Between a robot's shoulders and its turning head sits the part you are to design. Datum: the neck's axis, 0.5 mm above the torso's top. It stands on a steel frame 34 mm below, which has screw holes at x ±34, y ±26. It carries the neck's only bearing, 25 × 37 × 7 mm, from 4 mm below the datum to 3 above; the outer ring must be held. Two gears, 45 mm across, turn below it on the axis and 42 mm behind, with their tops at -15 mm. The head's outside has a radius of 50.5 mm at height 5, 63 at 25 and 72 at 65. Its ears stand out further, to 73 mm from the axis at height 37 and 76 at 47. The head turns 60° each way and must be stopped at 65°. Its steel yoke has edges at x ±16, about 22 mm ahead of the axis, from 7 mm up. The servo stalls at 1.6 N m. The head weighs 0.4 kg. 1,500 a year.

It is both a visible bowl and a bearing seat. I mould it in ABS and leave stock in the seat, which is then milled to 37 mm, since a drafted hole would let the ring tilt.

The bowl opens from 51 mm radius at its floor to 66.5 at 21 mm up, so a dark gap stays round the head as it turns. A hood rises behind the head.

The seat is 7 mm deep with a ledge under the outer ring. Three small posts round it, at 21.5 mm radius, take screws whose washers hold the ring down. Four long bosses reach to the frame; they stand outside both gears. They are cored from both ends to keep them from sinking.

Two ribs stop the yoke at 65°. At stall it strikes with 1.6 / 0.022 = 73 N. Each rib lies with its 16 mm length along the push and stands 9 mm high, so it bends with only about 6 MPa.

The model, in CadQuery:

```python
"""Collar. stock: what the mould leaves in the bearing seat for the mill."""

import math
import cadquery as cq

WALL = 2.5
PIN_DRAFT, PILOT_DRAFT = 0.6, 0.5  # bosses and ribs; cored holes
ST29_PILOT = 2.3
ST35_PILOT, ST35_BOSS = 2.8, 7
FRONT = -1
BACK = 1
SIDES = (1, -1)  # left, right
HIP_Z = 528
SHOULDER_Z = 220
BAR_D = 12
COLLAR_Z = 776
COLLAR_R, COLLAR_TOP_R, COLLAR_H, COLLAR_FLOOR = 66, 60, 10, 3
BOWL = [(51, 3), (66.5, 21), (81, 56)]  # the room that the head turns in: radius, height
HOOD, HOOD_Y, HOOD_DOME = [(0, 80, 38, 41, 3.6, 4.6), (10, 79.7, 37, 40.7, 3.6, 4.6), (47, 79.4, 36, 40.4, 3.6, 4.6)], 48, 28
COLLAR_SCREWS = [(x, y) for y in (-26, 26) for x in (-34, 34)]
B6805 = (25, 37, 7)
FRAME_TOP = HIP_Z + SHOULDER_Z - BAR_D / 2
KEEPERS = [(21.5 * math.sin(math.radians(a)), -21.5 * math.cos(math.radians(a))) for a in (0, 120, 240)]  # screws and washers on the neck bearing's outer ring
YOKE_STEM = 16
PAN_STOP = 65
STOP_AT = 22
STOP_L = 16


def tan(angle):
    return math.tan(math.radians(angle))


def sin(angle):
    return math.sin(math.radians(angle))


def cos(angle):
    return math.cos(math.radians(angle))


def oval(w, h, n):
    """Half a superellipse, from +w over the crown to -w."""
    return [(w * math.copysign(abs(cos(a)) ** (2 / n), cos(a)) * (a != 90), h * abs(sin(a)) ** (2 / n) * (a % 180 > 0)) for a in (0, 3, 10, 20, 32, 45, 58, 70, 80, 90, 100, 110, 122, 135, 148, 160, 170, 177, 180)]


def smooth(points):
    """The clamped uniform cubic B-spline that has these control points."""

    def second(a, b, c):
        return a * (1 / 4) + b * (7 / 12) + c * (1 / 6)

    knots = [
        points[0],
        second(*points[1:4]),
        *((a + b * 4 + c) * (1 / 6) for a, b, c in zip(points[2:-4], points[3:-3], points[4:-2])),
        second(points[-2], points[-3], points[-4]),
        points[-1],
    ]
    tangents = [(points[1] - points[0]) * 3, (points[-1] - points[-2]) * 3]
    return cq.Edge.makeSpline(knots, tangents=tangents, parameters=[float(i) for i in range(len(knots))], scale=False)


def rounded(row, depth):
    """Rows that close an end over depth, as a dome."""
    x, w, front, back, *rest = row
    rises = (0.08, 0.2, 0.3, 0.4, 0.5, 0.6, 0.7, 0.8, 0.87, 0.93, 0.97, 0.99, 1)
    return [(x + depth * (1 - math.sqrt(1 - f * f)), w * f, front * f, back * f, *rest) for f in rises]


def evenly(rows, step):
    """Rows at even steps, on curves that pass through the given ones and never overshoot them."""
    steps = [math.hypot(b[0] - a[0], max(abs(v - u) for u, v in zip(a[1:4], b[1:4]))) for a, b in zip(rows, rows[1:])]
    rates = [[(v - u) / h for u, v in zip(a, b)] for a, b, h in zip(rows, rows[1:], steps)]
    slopes = [rates[0], *([2 * p * q / (p + q) if p * q > 0 else 0 for p, q in zip(a, b)] for a, b in zip(rates, rates[1:])), rates[-1]]
    out, count = [], max(round(sum(steps) / step), 8)
    for i in range(count + 1):
        s, k = i * sum(steps) / count, 0
        while k < len(steps) - 1 and s > steps[k]:
            s, k = s - steps[k], k + 1
        t, h = s / steps[k], steps[k]
        out.append([(1 + 2 * t) * (1 - t) ** 2 * a + t * (1 - t) ** 2 * h * p + t * t * (3 - 2 * t) * b + t * t * (t - 1) * h * q for a, b, p, q in zip(rows[k], rows[k + 1], slopes[k], slopes[k + 1])])
    return out


def hood(wall):
    """A smooth solid up through rows (height, half width, front, back, two numbers for shape), set in by wall."""

    def slant(k, i):
        a, b = HOOD[max(k - 1, 0)], HOOD[min(k + 1, len(HOOD) - 1)]
        return math.hypot(1, (b[i] - a[i]) / (b[0] - a[0]))

    rows = [(r[0], *(r[i] - wall * slant(k, i) for i in (1, 2, 3)), *r[4:]) for k, r in enumerate(HOOD)]
    *rest, last = rows
    dome = rounded((last[0] - wall, *last[1:]), -max(HOOD_DOME - wall, 1))
    wires = []
    for x, w, front, back, a, b in evenly(rest + dome[::-1], 4):
        edges = [
            smooth([cq.Vector(y, HOOD_Y + way * z, x) for y, z in oval(w, h, n)])
            for way, h, n in ((FRONT, front, a), (BACK, back, b))
        ]
        wires.append(cq.Wire.assembleEdges(edges))
    return cq.Workplane(obj=cq.Solid.makeLoft(wires))


def rods(points, z, d, length, draft=0.0, way=1):
    """Round pins from height z, up or down (way), growing with their draft."""
    start, along = cq.Vector(0, 0, 0), cq.Vector(0, 0, way)
    if draft:
        pin = cq.Solid.makeCone(d / 2, d / 2 + length * tan(draft), length, start, along)
    else:
        pin = cq.Solid.makeCylinder(d / 2, length, start, along)
    return cq.Workplane("XY", origin=(0, 0, z)).pushPoints(points).eachpoint(lambda loc: pin.moved(loc), True)


def bowl(wall):
    rim = [(r + wall * out, z - wall * down) for (r, z), (out, down) in zip(BOWL, ((1, 1), (0.85, 0.55), (1, 0.2)))]
    return (
        cq.Workplane("XZ")
        .moveTo(*rim[0])
        .threePointArc(rim[1], rim[2])
        .lineTo(0, rim[2][1])
        .lineTo(0, rim[0][1])
        .close()
        .revolve(360, (0, 0, 0), (0, 1, 0))
    )


def collar_form(wall=0.0):
    cone = cq.Solid.makeCone(COLLAR_R - 1.15 * wall, COLLAR_TOP_R + 0.05 * wall, COLLAR_H - 2 * wall)
    return cq.Workplane(obj=cone).union(hood(wall)).cut(bowl(wall))


stock = 0.0

bore, outside, width = B6805
low = FRAME_TOP - COLLAR_Z
centre = [(0, 0)]

collar = (
    collar_form()
    .cut(collar_form(WALL))
    .union(rods(centre, COLLAR_FLOOR - width - 2, outside + 2 * WALL, width + 1, 1))  # bearing hub
    .union(rods(COLLAR_SCREWS, low, ST35_BOSS, 1 - low, PIN_DRAFT))
)

for s in SIDES:  # ribs that stop the yoke, edge on
    grow = 10 * tan(PIN_DRAFT)
    rib = (
        cq.Workplane("XY", origin=(s * (YOKE_STEM + STOP_L / 2 + 0.1), -STOP_AT, COLLAR_FLOOR - 1))
        .rect(STOP_L + 2 * grow, WALL + 2 * grow)
        .extrude(10, taper=PIN_DRAFT)
        .rotate((0, 0, 0), (0, 0, 1), s * PAN_STOP)
    )
    collar = collar.union(rib)

collar = (
    collar.union(rods(KEEPERS, COLLAR_FLOOR - 11, 5.6, 10, PIN_DRAFT))
    .cut(rods(centre, COLLAR_FLOOR - width, outside - 2 * stock, width + 1, PILOT_DRAFT * bool(stock)))
    .cut(rods(centre, COLLAR_FLOOR - 0.5 - stock, outside - 2 * stock, 0.6 + stock, 45))
    .cut(rods(centre, -10, outside - 3.5, 10))
    .cut(rods(KEEPERS, COLLAR_FLOOR, ST29_PILOT, 9.5, -PILOT_DRAFT, way=-1))
    .cut(rods(COLLAR_SCREWS, low, ST35_PILOT, 14, -PILOT_DRAFT))
    .cut(rods(COLLAR_SCREWS, low + 15.5, 3.6, COLLAR_FLOOR - low - 15, PIN_DRAFT))  # the bosses are cored from above too
)

result = collar
```
